Sixteen of these guide the carriages and rams of each gantry, so 640 a year. The block carries three bought track rollers that grip a hardened bar 20 mm thick: one runs on its edge, two on its faces.

Each roller is 30 in diameter with a 14 mm tread, a 0.6 mm flange, a 15 mm eccentric collar 11 long and an M12 stud. It suits a wall 12 thick and must be turned and locked from its nut's side.

Zero is the bar's edge and mid thickness. A plate lies 42 to one side, with M10 threads 94 apart, 16 beyond the edge. A wiper 15 thick screws to either end with two M4, 58 apart, 3 beyond the edge.

Working loads reach 3 kN on the edge roller and 1.5 kN on a face roller. Chips are about.

The rollers' studs would collide if all three sat at one place along the bar. I put the edge roller 22 mm to one side of the middle and the face pair 22 to the other. With the plate screws outside them, the block becomes 116 long, 84 wide and 40 high.

A slot 24 wide lets the bar's edge in with 2 mm at each face and 2 above. The face rollers hang below the block; the edge roller runs in a 33 mm room inside it.

Each stud passes through a 12 mm wall at the bottom of a 28 mm socket, which admits a spanner for the nut. The collar hole is reamed to 15. The collar bears over 11 mm, 1 less than the wall, so that the nut clamps. At 3 kN its mean pressure is 3,000 / (15 x 11) = 18 N/mm². The edge roller overhangs, though: its load acts 0.6 + 7 + 5.5 = 13.1 mm from the collar's middle, and without the nut's help that tilt adds 6 x 3,000 x 13.1 / (15 x 11²) = 130 N/mm² at the hole's mouth. The sum of 148 N/mm² is 62% of the 240 at which aluminium 6061-T6 yields, so that is enough and keeps the moving mass low.

It is milled from flat bar. Wiper threads in both ends make it usable either way round.

The part in build123d (millimetres):

```python
"""Roller block."""

from collections import namedtuple
from build123d import *

RAIL_T = 20
Roller = namedtuple("Roller", "d tread stud collar wall socket")
LIGHT_ROLLER = Roller(30, 14, 12, 15, 12, 28)
Block = namedtuple("Block", "edge face half length top stagger screw screw_at screw_l")
BLOCK = Block(LIGHT_ROLLER, LIGHT_ROLLER, 42, 116, 36, 22, 10, 47, 90)
BLOCK_SKIRT, BLOCK_SLOT, BLOCK_ROOF = 4, 24, 2
ROLLER_FLANGE = 0.6
ROLLER_ROOM = 3
WIPER_SCREWS = [(y, 3) for y in (-29, 29)]
NORTH = (0, 1, 0)
SOUTH = (0, -1, 0)
UP = (0, 0, 1)
STANDING, HANGING = (Align.CENTER, Align.CENTER, Align.MIN), (Align.CENTER, Align.CENTER, Align.MAX)
PITCH = {4: 0.7, 5: 0.8, 6: 1, 8: 1.25, 10: 1.5, 12: 1.75, 20: 2.5, 36: 2}
CORE = {4: 3.3, 5: 4.2, 6: 5, 8: 6.8, 10: 8.5, 12: 10.2, 20: 17.5, 36: 34}
CLEAR = {4: 4.5, 5: 5.5, 6: 6.6, 8: 9, 10: 11, 12: 13.5, 20: 22}
COUNTERBORE = {4: 8, 5: 10, 6: 11, 8: 15, 10: 18, 12: 20}
COUNTERSINK = {5: 11.4, 6: 13.6, 8: 18.2}
DRILL_POINT = 0.3
Holes = namedtuple("Holes", "kind d out points depth through sunk cone pitch", defaults=(True, None, 0, 0))


def passing(size, out, points, wall, sunk=0, coned=False):
    """Clearance holes for screws of that size: plain, counterbored so deep, or countersunk."""
    return Holes("drilled", CLEAR[size], out, points, wall, True, (COUNTERBORE[size], sunk) if sunk else None, COUNTERSINK[size] if coned else 0)


def tapped(size, out, points, depth, through=False, pitch=None):
    return Holes("tapped", size, out, points, depth, through, pitch=pitch or PITCH[size])


def reamed(d, out, points, depth, through=True, sunk=None):
    return Holes("reamed", d, out, points, depth, through, sunk)


def pilot(holes):
    """Diameter and depth of the drill that goes first."""
    if holes.kind == "tapped":
        return CORE[holes.d] if holes.pitch == PITCH.get(holes.d) else holes.d - holes.pitch, holes.depth + 2 * holes.pitch
    return (round(holes.d - 0.2, 1), holes.depth + 1) if holes.kind == "reamed" else (holes.d, holes.depth)


def facing(point, out, across=None):
    return Location(Plane(point, x_dir=across, z_dir=out))


def drill(table):
    """Cuts a table of holes out of the part that is being built."""
    for holes in table.values():
        mouths = [facing(p, holes.out) for p in holes.points]
        with Locations(*mouths):
            Cylinder(holes.d / 2, holes.depth, align=HANGING, mode=Mode.SUBTRACT)
            if holes.sunk:
                Cylinder(holes.sunk[0] / 2, holes.sunk[1], align=HANGING, mode=Mode.SUBTRACT)
            if holes.cone:
                Cone(holes.d / 2, holes.cone / 2, (holes.cone - holes.d) / 2, align=HANGING, mode=Mode.SUBTRACT)
        if not holes.through:
            d, depth = pilot(holes)
            with Locations(*mouths):
                Cylinder(d / 2, depth, align=HANGING, mode=Mode.SUBTRACT)
            with Locations(*[m * Pos(0, 0, -depth) for m in mouths]):
                Cone(0, d / 2, DRILL_POINT * d, align=HANGING, mode=Mode.SUBTRACT)


def roller_places(b):
    """Where the flanges of the edge roller and of the two face rollers bear."""
    off = (RAIL_T + b.face.d) / 2
    return (-b.stagger, -b.edge.tread / 2 - ROLLER_FLANGE, b.edge.d / 2), [(b.stagger, y, -BLOCK_SKIRT) for y in (-off, off)]


def block_holes(b):
    edge, faces = roller_places(b)
    tall, deep = b.top + BLOCK_SKIRT, b.half + edge[1]
    return {"faces": reamed(b.face.collar, UP, [(x, y, b.top) for x, y, _ in faces], tall, sunk=(b.face.socket, tall - b.face.wall)),
            "edge": reamed(b.edge.collar, SOUTH, [(edge[0], -b.half, edge[2])], deep, sunk=(b.edge.socket, deep - b.edge.wall)),
            "plate": passing(b.screw, SOUTH, [(x, -b.half, block_screw_height(b)) for x in (-b.screw_at, b.screw_at)], 2 * b.half, sunk=b.screw + 1),
            **{f"wiper {s}": tapped(4, (s, 0, 0), [(s * b.length / 2, y, z) for y, z in WIPER_SCREWS], 8) for s in (-1, 1)}}


def block_screw_height(b):
    return (b.top - BLOCK_SKIRT) / 2


b = BLOCK

edge, _ = roller_places(b)
with BuildPart() as body:
    with Locations((0, 0, b.top)):
        Box(b.length, 2 * b.half, b.top + BLOCK_SKIRT, align=HANGING)
    with Locations((0, 0, BLOCK_ROOF)):  # the rail's edge runs in this slot
        Box(b.length, BLOCK_SLOT, b.top, align=HANGING, mode=Mode.SUBTRACT)
    with Locations(facing(edge, NORTH)):  # room for the edge roller
        Cylinder((b.edge.d + ROLLER_ROOM) / 2, 2 * b.half, align=STANDING, mode=Mode.SUBTRACT)
    drill(block_holes(b))

result = body.part
```
